Please design the housing between a robot's lower arm and forearm. Origin on the elbow axis, y; z up; the forearm runs along −x at z 225. In mm:
- Elbow reducer: face y −135, spigot 284, 24 M12 on 305, reaching y −52.
- Its motor: face y −13, pilot 114.3, four M12 on 200.
- Forearm: face x −240, spigot 214, M12 every 30° on 243, except 30° from +y towards +z.
- Wrist motors, pilot 110, four M8 on 145: x −153 (y 135, z 297); x −125 (135, 153); x −75 (0, 225).
- Gear bearing 100 x 23 from x −143 forwards.
- Stop sleeve, 56 across, radius 222, y −138 to −116: it swings below; halt it at 39.5° and 156.5° from +x towards +z. An overrun presses it on with up to 75 kN.
- Cable brackets, M6 pairs 56 apart: along x at (37, −100, 188), facing +z; along z at (160, −46, −45), facing +x, and at (−190, 228, 225), facing +y.

Elbow torque peaks at 11,000 N m. The wrist gears run in grease between x −229 and −181: two of 208 mm on the forearm's axis, and one of 106 mm on each of the first two wrist motors. The arm lifts this part, so keep it light. 2,000 a year.

The arm lifts this housing, so I cast it in A356, which weighs well under half as much as iron. It needs the T6 temper for strength. Sand moulds suit 2,000 a year, and cores form the reducer's pocket and the gear room.

The shape is a 360 mm drum round the elbow axis and a gearbox round the forearm axis, joined by a throat with a gusset. A pocket lightens the throat, and a 10 mm wall keeps the gearbox's grease out of it. Two webs tie forearm screw bosses to the gearbox's top and bottom walls.

Aluminium threads need length: the reducer's M12 screws get 35 mm of thread. It also grows more than steel when warm, so the bearing's bore is 0.05 mm under 100 mm to keep the ring tight. A circlip groove holds the ring endways.

An O-ring groove of 222 mm seals the forearm's face. Two horns cast on the drum halt the stop sleeve. Its 75 kN acts 42 mm out from the drum, where a horn is 39 mm high and 61 mm thick: 75,000 x 42 / (39 x 61² / 6) gives 130 N/mm², and sand-cast A356-T6 yields at about 165.

CAD program (build123d, mm):

```python
"""Elbow housing."""

import math
from collections import namedtuple
from functools import cache
from build123d import *

J2_X, J2_Z = -312, 670
ARM_LENGTH = 1075
ELBOW_OFFSET = 225
J3_RANGE = (-70, 170)
X, Y, Z = Vector(1, 0, 0), Vector(0, 1, 0), Vector(0, 0, 1)


def facing(normal, x=0, y=0, z=0):
    """A place whose own z points along the normal."""
    return Plane((x, y, z), x_dir=Y if abs(normal.X) > 0.9 else X, z_dir=normal).location


def polar(r, angle):
    return r * math.cos(math.radians(angle)), r * math.sin(math.radians(angle))


def ring(d, count, start=0):
    return [polar(d / 2, start + 360 * k / count) for k in range(count)]


def corners(w, h, x=0, y=0):
    return [(x + i * w / 2, y + j * h / 2) for i, j in ((-1, -1), (1, -1), (1, 1), (-1, 1))]


def clusters(outer, inner, first):
    """The output screws of a main reducer: six and two on each of its three carrier posts."""
    return [polar(d / 2, first + post + a) for post in (0, 120, 240) for d, spread in ((outer, range(-30, 31, 12)), (inner, (-9, 9))) for a in spread]


def up(z):
    return Pos(0, 0, z)


FLIP = Rot(180, 0, 0)
Seat = namedtuple("Seat", "at d height cored fit", defaults=(0, False))  # a round floor at "at", cleared to "height" above it
Bore = namedtuple("Bore", "at d depth cored")  # an H7 bore below "at", opened from a cored or drilled hole
Flat = namedtuple("Flat", "at length width height cored", defaults=(False,))  # a faced pad, or a frame round a cored hole
Gland = namedtuple("Gland", "at d")  # an O-ring's groove in a face
Groove = namedtuple("Groove", "at d width bore")  # a circlip groove whose lower flank lies at "at"
Holes = namedtuple("Holes", "at points d depth tapped reamed flat fine", defaults=(0, False, False, 0))  # tapped: length of thread; fine: another pitch
Spigot = namedtuple("Spigot", "at d height outside")  # a register that stands on "at"
Ramp = namedtuple("Ramp", "at d rise")  # a 30 degree lead-in for a seal, in a bore's mouth or, with a negative rise, on a spigot's end
Undercut = namedtuple("Undercut", "at d width outside")  # the back of a flange, faced with a disc cutter
BackSeat = namedtuple("BackSeat", "at d depth bore")  # a seal's seat with its lead-in, which opens away from the tool below a narrower bore
Rim = namedtuple("Rim", "at back circles", defaults=(False, False))  # the faces on "at" have their outer edges broken; back: those that look away from the tool; circles: only free round bosses
PITCH = {4: 0.7, 5: 0.8, 6: 1, 8: 1.25, 10: 1.5, 12: 1.75, 14: 1.5, 16: 2, 20: 2.5, 24: 2, 40: 1.5}
STOCK = 3
DRAFT = 2
LEAD_IN = 0.5
SEAL_LEAD, RAMP_SLOPE, EDGE_BREAK = 1.5, math.tan(math.radians(30)), 0.5
ALLOY_TIGHT = 0.05  # keeps a steel ring tight in aluminium up to 70 degrees C


def tapped(at, points, size, length):
    return Holes(at, points, size, length + 3 * PITCH[size], length)


Motor = namedtuple("Motor", "square pilot circle screw flange length brake cap shaft reach key plug")
MAIN_MOTOR = Motor(174, 114.3, 200, 12, 18, 205, 60, 150, 35, 60, 10, 40)
WRIST_MOTOR = Motor(130, 110, 145, 8, 12, 140, 45, 118, 24, 55, 8, 23)
Reducer = namedtuple("Reducer", "carrier length body flange rim case_screw case_holes screw holes bore roller", defaults=(0,))
J3_SPOKE = 100
J3 = Reducer(250, 130, 284, 325, (22, 47), 12, ring(305, 24), 12, clusters(216, 150, 60 - J3_SPOKE), 58)
J5 = Reducer(132, 60, 152, 186, (16, 36), 8, ring(169, 12, 15), 10, [polar(54, post + 19 * (k - 1.5)) for post in (0, 120, 240) for k in range(4)], 42)
SPIGOT = 14  # length of a case's centring spigot


def motor_seat(at, motor, wall):
    return [Bore(at, motor.pilot, wall, motor.pilot - 10), tapped(at, ring(motor.circle, 4, 45), motor.screw, 1.25 * motor.screw + 5)]


DRAIN = (32, 116)
DRAIN_AT = facing(Y, DRAIN[0], 278, 143)
DECK = 365
J2_MOTOR_Y = -56
J1_MODULE, J1_PINION, J1_WHEEL, J1_MOTOR_Z = 2.5, 22, 110, 400
J1_MOTOR_Y = J1_MODULE * (J1_PINION + J1_WHEEL) / 2
J3_FACE, J2_FLOOR, J3_FLOOR = -182, -260, -232
ELBOW_R, ELBOW_FACE, J3_MOTOR_Y = 180, J3_FACE + J3.rim[1], -13
GEARBOX_FACE, GEARBOX_R, GEARBOX_BORE, GEARBOX_SEAL, GEARBOX_BACK = -240, 135, 214, 222, -175
GEARBOX_WALL = 10  # shuts the gearbox's grease bath off from the pocket in the throat
THROAT_POCKET = [(-154, 58, 10), (-104, 134, 10), (-140, 132, 10), (-174, 85, 10)]  # the wall below it is the strut that braces the gearbox sideways
MOTOR_SPREAD, J4_MOTOR_X, J5_MOTOR_X, J6_MOTOR_X = (135, 72), -153, -125, -75
FOREARM_SCREWS = ring(243, 12, 30)[1:]  # none where the J4 pinion runs
TIED_SCREWS, BOSS_WEB = (FOREARM_SCREWS[0], FOREARM_SCREWS[8]), (50, 36)
ELBOW_EYE = Pos(-186, 0, ELBOW_OFFSET + GEARBOX_R + 10)  # M12 lifting thread
J4_GREASE_X = -933
BARREL_HALF = 50
YOKE_FACE = BARREL_HALF + J5.rim[1]
YOKE_TOP = 121
BRACKET_WIDTH = 88
BRACKET_FOOT = 62
BRACKET_SCREWS = [(50, -28), (50, 28)]
BRACKETS = [facing(-Z, 200, 36, 118) * Rot(0, 0, 90),  # in the base
            Pos(37, -150, 188) * Rot(0, 0, 90), facing(X, 160, 4, -45) * Rot(0, 0, 180), facing(Y, -240, 228, 225)]
Stop = namedtuple("Stop", "r angle d socket bare sleeve")  # place round the axis; diameter; lengths in the arm, bare, and under the sleeve
STOPS = {"J2": Stop(260, 116, 50, 85, 40, 44), "J3": Stop(222, 228, 36, 70, 37, 22)}
BUFFER_WALL, OVERRUN, HORN_REACH = 10, 1.5, 28
GEAR_BEARING = (70, 100, 23)
J5_GEAR_X = -143
J4_GEAR_X = -210
J4_HUB = 56


def on_forearm(x, normal=X):
    return facing(normal, x, 0, ELBOW_OFFSET)


MOTOR_AT = {"J1": Pos(0, J1_MOTOR_Y, J1_MOTOR_Z), "J2": facing(Y, J2_X, J2_MOTOR_Y, J2_Z) * Rot(0, 0, 90), "J3": facing(Y, 0, J3_MOTOR_Y, 0),
            "J4": on_forearm(J4_MOTOR_X) * Pos(*MOTOR_SPREAD), "J5": on_forearm(J5_MOTOR_X) * Pos(MOTOR_SPREAD[0], -MOTOR_SPREAD[1]),
            "J6": on_forearm(J6_MOTOR_X) * Rot(0, 0, 90)}
YOKE_X = 124
GEAR_SEATS = [on_forearm(J4_GEAR_X - J4_HUB), on_forearm(J5_GEAR_X, -X)]
NIPPLES = {"turret": [(Pos(150, 90, DECK - 6), 26), (facing(Y, J2_X + 20, J2_MOTOR_Y, J2_Z + 112), 36)],
           "elbow": [(facing(Y, -30, J3_MOTOR_Y, -106), 36), (facing(Z, -203, 135, ELBOW_OFFSET + 156), 18)], "yoke": [(facing(Y, 0, YOKE_TOP - 1, 0), 14)],
           "forearm": [(on_forearm(J4_GREASE_X, Z) * up(107), 28)]}
PLUGS = {"base": [(DRAIN_AT, DRAIN_AT.position.Y - DRAIN[1])], "arm": [(facing(-Y, 0, J2_FLOOR - 62, 0), 24), (facing(-Y, 0, J3_FLOOR - 28, ARM_LENGTH), 35)],
         "elbow": [(facing(Y, -203, 220, ELBOW_OFFSET - 66), 20)], "hand": [(facing(Y, YOKE_X, YOKE_FACE - 1), 58)], "forearm": [(on_forearm(J4_GREASE_X, -Z) * up(107), 28)]}


def grease_ways(link):
    ways = [(*port, size, length) for ports, size, length in ((NIPPLES, 6, 10), (PLUGS, 14, 13)) for port in ports.get(link, ())]
    return [f for at, depth, size, length in ways for f in (Holes(at * up(5), [(0, 0)], 18, 5, flat=True), Holes(at, [(0, 0)], size, depth, length))]


def case_seat(at, reducer, face, diameters=2, depth=SPIGOT + 3):
    """The face, register and tapped holes that take a reducer's case; aluminium takes more diameters of thread."""
    cored = reducer.body - 10
    return [Seat(at, face, 7, cored), Seat(at * up(-depth), reducer.body, depth, cored, True), tapped(at, reducer.case_holes, reducer.case_screw, diameters * reducer.case_screw + 2)]


def bracket_seat(at):
    return [Flat(at * Pos(BRACKET_FOOT / 2 + 2, 0), BRACKET_FOOT + 10, BRACKET_WIDTH + 10, 4), tapped(at, BRACKET_SCREWS, 6, 12)]


def gear_bearing_seat(at, cored):
    _, d, width = GEAR_BEARING
    return [Seat(at, d - ALLOY_TIGHT, width + 9, cored, True), Groove(at * up(width), d + 3.5, 3.15, d)]


def turned_over(circles):
    """An outline as seen from its other side."""
    return [(x, -y, r) for x, y, r in circles[::-1]]


def mirrored(points):
    """A hole pattern as seen from its other side."""
    return [(x, -y) for x, y in points]


ELBOW_CUTS = [*case_seat(facing(-Y, 0, ELBOW_FACE, 0), J3, 2 * ELBOW_R + 4, 2.75), Seat(MOTOR_AT["J3"], 222, 4, 100), *motor_seat(MOTOR_AT["J3"], MAIN_MOTOR, 12),
              Seat(on_forearm(GEARBOX_FACE, -X), 2 * GEARBOX_R + 4, 4, 200), Bore(on_forearm(GEARBOX_FACE, -X), GEARBOX_BORE, 11, GEARBOX_BORE - 2 * STOCK),
              Holes(on_forearm(GEARBOX_FACE, -X), mirrored(FOREARM_SCREWS), 12, 31, 28.2), Gland(on_forearm(GEARBOX_FACE, -X), GEARBOX_SEAL),
              *gear_bearing_seat(GEAR_SEATS[1], 92), tapped(ELBOW_EYE, [(0, 0)], 12, 22),
              *[f for j in ("J4", "J5", "J6") for f in (Flat(MOTOR_AT[j], 134, 134, 4, True), *motor_seat(MOTOR_AT[j], WRIST_MOTOR, min(52, MOTOR_AT[j].position.X - GEARBOX_BACK + 1)))],
              *[f for at in BRACKETS[1:] for f in bracket_seat(at)], *grease_ways("elbow"), Rim(facing(-Y, 0, ELBOW_FACE, 0))]


def outline(circles, inset=0):
    """The face inside a band laid anticlockwise round circles (x, y, r); a negative r is a hollow."""
    circles = [(Vector(x, y), r - inset) for x, y, r in circles]
    spans = []
    for (a, ra), (b, rb) in zip(circles, circles[1:] + circles[:1]):
        out = (b - a).normalized().rotate(Axis.Z, -math.degrees(math.acos((ra - rb) / (b - a).length)))
        spans.append((a + out * ra, b + out * rb))
    edges = []
    for (a, b), (c, _) in zip(spans, spans[1:] + spans[:1]):
        edges += [Edge.make_line(a, b), Edge.make_tangent_arc(b, b - a, c)]
    return Face(Wire(edges))


def rounded(points):
    """The circles of an outline, from its corners (x, y, radius) taken anticlockwise."""
    circles = []
    for before, (x, y, r), after in zip(points[-1:] + points[:-1], points, points[1:] + points[:1]):
        a, b = ((Vector(p[:2]) - Vector(x, y)).normalized() for p in (before, after))
        centre = Vector(x, y) + (a + b) * (r / abs(a.cross(b).Z))
        circles.append((centre.X, centre.Y, math.copysign(r, b.cross(a).Z)))
    return circles


def box_outline(w, h, r, x=0, y=0):
    return [(u, v, r) for u, v in corners(w - 2 * r, h - 2 * r, x, y)]


def slab(at, circles, height, edge=0, draft=DRAFT, inset=0):
    """A drafted block on an outline (or one circle), with its top edge rounded."""
    with BuildPart() as block:
        if len(circles) == 1:
            x, y, r = circles[0]
            with Locations((x, y, height / 2)):
                Cone(r - inset, r - inset - height * math.tan(math.radians(draft)), height)
        else:
            extrude(outline(circles, inset), height, dir=Z, taper=draft)
        if edge:
            fillet(block.faces().sort_by(Axis.Z)[-1].edges(), edge)
    return block.part.solid().moved(at)


def spun(at, points):
    """A solid of revolution about the place's z, from corners (r, z) or (r, z, radius)."""
    with BuildPart() as body:
        with BuildSketch(Plane.XZ) as section:
            add(Face(Wire.make_polygon([p[:2] for p in points])))
            for r, z, radius in (p for p in points if len(p) == 3):
                fillet(section.vertices().sort_by_distance((r, z, 0))[0], radius)
        revolve(axis=Axis.Z)
    return body.part.solid().moved(at)


def rod(d, z0, z1, at=Location()):
    return Solid.make_cylinder(d / 2, abs(z1 - z0)).moved(at * up(min(z0, z1)))


def block(length, width, z0, z1, at=Location()):
    return Solid.make_box(length, width, abs(z1 - z0)).moved(at * Pos(-length / 2, -width / 2, min(z0, z1)))


def cut(*solids):
    add(list(solids), mode=Mode.SUBTRACT)


def chips(feature):
    """What one machined feature takes away."""
    f, c = feature, LEAD_IN
    if isinstance(f, Flat):
        return [block(f.length, f.width, 0, f.height, f.at)]
    r = f.d / 2
    if isinstance(f, Gland):
        return [face_groove(f.d).moved(f.at * FLIP)]
    if isinstance(f, Groove):
        return [rod(f.d, 0, f.width, f.at)]
    if isinstance(f, Ramp):
        return [spun(f.at, [(r + f.rise, 0), (r - f.rise / 2, -1.5 * abs(f.rise) / RAMP_SLOPE), (r - f.rise / 2, 0)])]
    if isinstance(f, Undercut):
        return [rod(f.outside, 0, f.width, f.at) - rod(f.d, 0, f.width, f.at)]
    if isinstance(f, BackSeat):
        return [spun(f.at, [(0, 0), (r, 0), (r, SEAL_LEAD / RAMP_SLOPE - f.depth), (r + SEAL_LEAD + RAMP_SLOPE, -f.depth - 1), (0, -f.depth - 1)])]
    if isinstance(f, Spigot):
        return [spun(f.at, [(r, 0), (f.outside / 2, 0), (f.outside / 2, f.height), (r - c, f.height), (r, f.height - c)])]
    if isinstance(f, Seat):
        return [spun(f.at, [(0, 0), (r, 0), (r, f.height - c), (r + c, f.height), (0, f.height)]) if f.fit else rod(f.d, 0, f.height, f.at)]
    if isinstance(f, Bore):
        return [spun(f.at, [(0, -f.depth), (r, -f.depth), (r, -c), (r + c, 0), (0, 0)])]
    core = r - (f.fine or PITCH[f.d]) / 2 if f.tapped else r
    wall = [(r, 0), (r, -f.tapped), (core, -f.tapped)] if f.tapped else [(r, 0)]
    hole = spun(Location(), [(0, 0), *wall, (core, -f.depth), (0, -f.depth - (0 if f.flat else core * math.tan(math.radians(20))))])
    return [hole.moved(f.at * Pos(x, y)) for x, y in f.points]


def machine(features):
    for feature in features:
        if not isinstance(feature, Rim):
            cut(*chips(feature))


def break_edges(part, features):
    edges = [e for f in features if isinstance(f, Rim) for e in rim_edges(part, f)]
    if edges:
        chamfer(edges, EDGE_BREAK)


def rim_edges(part, rim):
    """The outer edges of the faces on a place, but for those from which a wall rises."""
    plane = Plane(rim.at * FLIP if rim.back else rim.at)
    faces = [f for f in part.faces().filter_by(GeomType.PLANE) if f.normal_at().dot(plane.z_dir) > 0.999 and plane.contains(f.center(), 1e-3)]
    edges = [e for f in faces for e in f.outer_wire().edges() if e.is_closed or not rim.circles]
    return [e for e in edges if not any(part.is_inside(e @ 0.5 + plane.z_dir * 0.1 + (e % 0.5).cross(plane.z_dir) * side) for side in (0.3, -0.3))]


def stop_horns(at, stop, limits, hub, height):
    """The two cast horns whose flat faces a buffer on the lower arm meets."""
    face, reach = stop.d / 2 + BUFFER_WALL, stop.r + HORN_REACH
    horn = rounded([(hub - 30, face, 8), (reach, face, 8), (reach, face + 30, 14), (hub - 66, face + hub / 2, 8)])
    return [slab(at * Rot(0, 0, -stop.angle - a), plan, height, 4, 1.1) for a, plan in ((limits[0] - OVERRUN, horn), (limits[1] + OVERRUN, turned_over(horn)))]


@cache
def elbow_form():
    drum = facing(Y, 0, ELBOW_FACE - STOCK, 0)
    y, z = MOTOR_SPREAD
    depth = J3_MOTOR_Y - ELBOW_FACE + 2 * STOCK
    with BuildPart() as elbow:
        add(spun(drum, [(0, 0), (ELBOW_R, 0), (ELBOW_R - 2, 64, 16), (154, 68, 6), (152, depth, 14), (0, depth)]))
        add(slab(on_forearm(GEARBOX_FACE + 4), [(0, 0, GEARBOX_R), (y, -z, 88), (y, z, 88)], J4_MOTOR_X - GEARBOX_FACE - 7, 12))
        add(rod(2 * GEARBOX_R - 4, -STOCK, 10, on_forearm(GEARBOX_FACE)))
        add(slab(facing(Y, 0, -112, 0), [(-20, 0, 128), (-205, -110, 24), (-205, -262, 24), (-110, -215, 24)], 43, 12))  # the throat between them
        add(slab(facing(Y, 0, -90, 0), [(-20, 0, 120), (-200, -112, 22), (-112, -150, 24)], 68, 8))
        add(slab(facing(Y, 0, -45, 0), [(-124, 20, 12), (-215, -110, 12), (-124, -170, 12)], 95, 6))  # gusset
        for x, u, v in ((J4_MOTOR_X, y, z), (J5_MOTOR_X, y, -z), (J6_MOTOR_X, 0, 0)):
            add(slab(on_forearm(GEARBOX_BACK), box_outline(132, 132, 27, u, v), x - GEARBOX_BACK + STOCK, draft=1))
        add(slab(drum, box_outline(84, 50, 8, BRACKETS[1].position.X, 25 - BRACKETS[1].position.Z - STOCK), 52, 3, 1))  # pads for the harness brackets
        add(slab(drum, box_outline(50, 84, 8, 139, -BRACKETS[2].position.Z), 106, 3, 1))
        add(slab(BRACKETS[3] * Pos(BRACKET_SCREWS[0][0] - 6, 0, -14), box_outline(40, 80, 10), 14 + STOCK))
        add(stop_horns(drum, STOPS["J3"], J3_RANGE, ELBOW_R, 42))
        add(slab(ELBOW_EYE * up(-20), [(0, 0, 18)], 20, 2))
    return elbow.part


@cache
def elbow_rooms():
    """The J3 reducer's pocket, the wrist gearbox, and the pocket in the throat."""
    r, floor, hole = J3.body / 2 - STOCK, J3.length + 7, MAIN_MOTOR.pilot / 2 - 5
    pocket = spun(facing(Y, 0, J3_FACE, 0), [(0, 10), (r, 10), (r - 1, floor, 6), (hole, floor), (hole, 205), (0, 205)])
    y, z = MOTOR_SPREAD
    front, plan, depth = on_forearm(GEARBOX_FACE + 9), [(0, 0, 110), (y, -z, 72), (y, z, 72)], GEARBOX_BACK - GEARBOX_FACE - 9
    webs = {(u, v): [(u, v + math.copysign(BOSS_WEB[0], v), BOSS_WEB[1])] for u, v in TIED_SCREWS}
    bosses = [[(u, v, 14), *webs.get((u, v), ())] for u, v in FOREARM_SCREWS if u > -1]
    with BuildPart() as gearbox:
        add(slab(front, plan, depth, 5, 1))
        cut(*[slab(on_forearm(GEARBOX_FACE), boss, 36, 3, 1) for boss in bosses])
        add(rod(GEARBOX_BORE - 2 * STOCK, -40, 20, on_forearm(GEARBOX_FACE)))
        add(rod(92, GEARBOX_BACK - 5, J6_MOTOR_X + 40, on_forearm(0)))
        add(rod(WRIST_MOTOR.pilot - 10, -57, 40, on_forearm(J6_MOTOR_X)))
        add([rod(WRIST_MOTOR.pilot - 10, GEARBOX_BACK - 5, x + 40, on_forearm(0) * Pos(y, v)) for x, v in ((J4_MOTOR_X, z), (J5_MOTOR_X, -z))])
    with BuildPart() as throat:
        add(slab(facing(-Y, 0, 60, 0), THROAT_POCKET, 150, 6, 0.5))
        cut(slab(front, plan, depth + GEARBOX_WALL, 5 + GEARBOX_WALL, 1, -GEARBOX_WALL))
    return pocket, gearbox.part, throat.part


def bush(bore, outside, length):
    with BuildPart() as piece:
        with BuildSketch():
            Circle(outside / 2)
            Circle(bore / 2, mode=Mode.SUBTRACT)
        extrude(amount=length)
    return piece.part


CORD_GROOVE = (3.5, 2.5)


def face_groove(d, z=0):
    return bush(d - CORD_GROOVE[0], d + CORD_GROOVE[0], CORD_GROOVE[1]).moved(up(z))


form = elbow_form()
rooms = elbow_rooms()
cuts = ELBOW_CUTS

with BuildPart() as piece:
    add(form)
    for room in rooms:
        cut(room)
    machine(cuts)
    break_edges(piece.part, cuts)

result = piece.part
```
